This gear turns a small robot arm on its base and holds the outer ring of the main bearing. Heights are from the bearing's lower face.

- Bearing: Ø90 outside, 13 high; the outer ring's end faces start at Ø77.
- Pinion: module 1, 20°, 22 teeth, axis 66 mm from the bearing's axis, adjustable by 0.2 mm each way to set the mesh, teeth from -4.5 to +4.5. The reduction must be 5:1.
- Housing: well of Ø116, floor at -6.
- Output table above: underside at +11, with a recess of Ø90, 2 deep, for the top of the bearing. It presses on the bearing's outer ring and is held by six M4 screws on a Ø99 circle. Its skirt, Ø109 inside, hangs down to +6.
- Torque: 34 N m at stall, both ways, over 330° of travel.
- Greased, 200 a year. The teeth must run true to the bearing.

Five to one on 22 teeth means 110 teeth, with a tip diameter of 112 mm. At stall the teeth carry 34 / 0.055 = 620 N. Over 8 mm of width that is about 170 MPa at the root, modest for 42CrMo4 at 30 HRC.

That hardness can still be cut, so I start from heat-treated bar and hob last, on a mandrel in the bearing's seat. No quench follows to distort the teeth.

A 4 mm lip, Ø82 inside, catches only the bearing's outer ring. Above the teeth the body narrows to Ø107. This is just under the root diameter of 107.5, so the hob runs out freely, and it clears the table's skirt by 1 mm. The top ends 0.3 mm below the table: the six screws therefore clamp the bearing and not metal on metal.

CAD program (CadQuery, mm):

```python
"""Ring gear. z = 0 is its underside, 4 mm below the bearing's lower face."""

import math
import cadquery as cq


def polar(r, angle):
    return r * math.cos(math.radians(angle)), r * math.sin(math.radians(angle))


def spaced(count, first=0):
    return [first + 360 * k / count for k in range(count)]


PITCH = 0.7  # M4
TAP_DRILL = 3.3
DRILL_POINT = 140
RUN_OUT = 2.5  # pitches that the drill goes past a blind thread

LEAD = 0.5
BEARING_SEAT = 90 - 0.02  # sealed cross roller RB6013UU; both rings are clamped endwise
BOSS_TOP = 64
MODULE = 1
RING_TEETH = 110
BACKLASH = 0.01
RING_Z, RING_W, RING_NECK, RING_LIP_D, RING_PCD = 60, 8, 107, 82, 99
RING_FILLET = 0.5  # in the corner of the bearing's seat
CLAMP_GAP = 0.3  # the table bears on the bearing, not on the ring gear
TABLE_Z = 75
RING_H = TABLE_Z - CLAMP_GAP - RING_Z
TAP_D, TAP_DEPTH = 4, 7


def gear_gaps(teeth):
    """The gaps between involute teeth of 20 degrees, the first tooth on +X."""
    pitch = MODULE * teeth / 2
    base, root, tip = pitch * math.cos(math.radians(20)), pitch - 1.25 * MODULE, pitch + MODULE

    def involute(r):
        a = math.acos(min(base / r, 1))
        return math.tan(a) - a

    def half(r):
        return math.degrees((math.pi * MODULE / 2 - BACKLASH) / 2 / pitch + involute(pitch) - involute(r))

    gaps = cq.Workplane("XY")
    for a in spaced(teeth):
        b = a + 360 / teeth  # the next tooth
        gaps = (
            gaps.moveTo(*polar(tip + MODULE, a + half(tip)))
            .lineTo(*polar(tip, a + half(tip)))
            .threePointArc(polar(pitch, a + half(pitch)), polar(root, a + half(root)))
            .threePointArc(polar(root, (a + b) / 2), polar(root, b - half(root)))
            .threePointArc(polar(pitch, b - half(pitch)), polar(tip, b - half(tip)))
            .lineTo(*polar(tip + MODULE, b - half(tip)))
            .close()
        )
    return gaps


RING_TIP, RING_SEAT_Z = MODULE * (RING_TEETH / 2 + 1), BOSS_TOP - RING_Z
lip, neck, seat = RING_LIP_D / 2, RING_NECK / 2, BEARING_SEAT / 2

blank = (
    cq.Workplane("XZ")
    .moveTo(lip + LEAD, 0)
    .lineTo(RING_TIP - LEAD, 0)
    .lineTo(RING_TIP, LEAD)
    .lineTo(RING_TIP, RING_W)
    .lineTo(neck, RING_W)
    .lineTo(neck, RING_H - LEAD)
    .lineTo(neck - LEAD, RING_H)
    .lineTo(seat + LEAD, RING_H)
    .lineTo(seat, RING_H - LEAD)
    .lineTo(seat, RING_SEAT_Z + RING_FILLET)
    .tangentArcPoint((-RING_FILLET, -RING_FILLET), relative=True)
    .lineTo(lip, RING_SEAT_Z)
    .lineTo(lip, LEAD)
    .close()
    .revolve(360, (0, 0, 0), (0, 1, 0))
)

# Blind tapped holes for the table's screws
drilled = TAP_DEPTH + RUN_OUT * PITCH
point = TAP_DRILL / 2 / math.tan(math.radians(DRILL_POINT / 2))
tap = (
    cq.Workplane("XZ")
    .polyline([
        (0, 0),
        (TAP_D / 2, 0),
        (TAP_D / 2, -TAP_DEPTH),
        (TAP_DRILL / 2, -TAP_DEPTH),
        (TAP_DRILL / 2, -drilled),
        (0, -drilled - point),
    ])
    .close()
    .revolve(360, (0, 0, 0), (0, 1, 0))
    .val()
)
holes = (
    cq.Workplane("XY", origin=(0, 0, RING_H))
    .polarArray(RING_PCD / 2, 15, 360, 6)
    .eachpoint(lambda loc: tap.moved(loc), useLocalCoordinates=True)
)

result = blank.cut(gear_gaps(RING_TEETH).extrude(RING_W)).cut(holes)
```
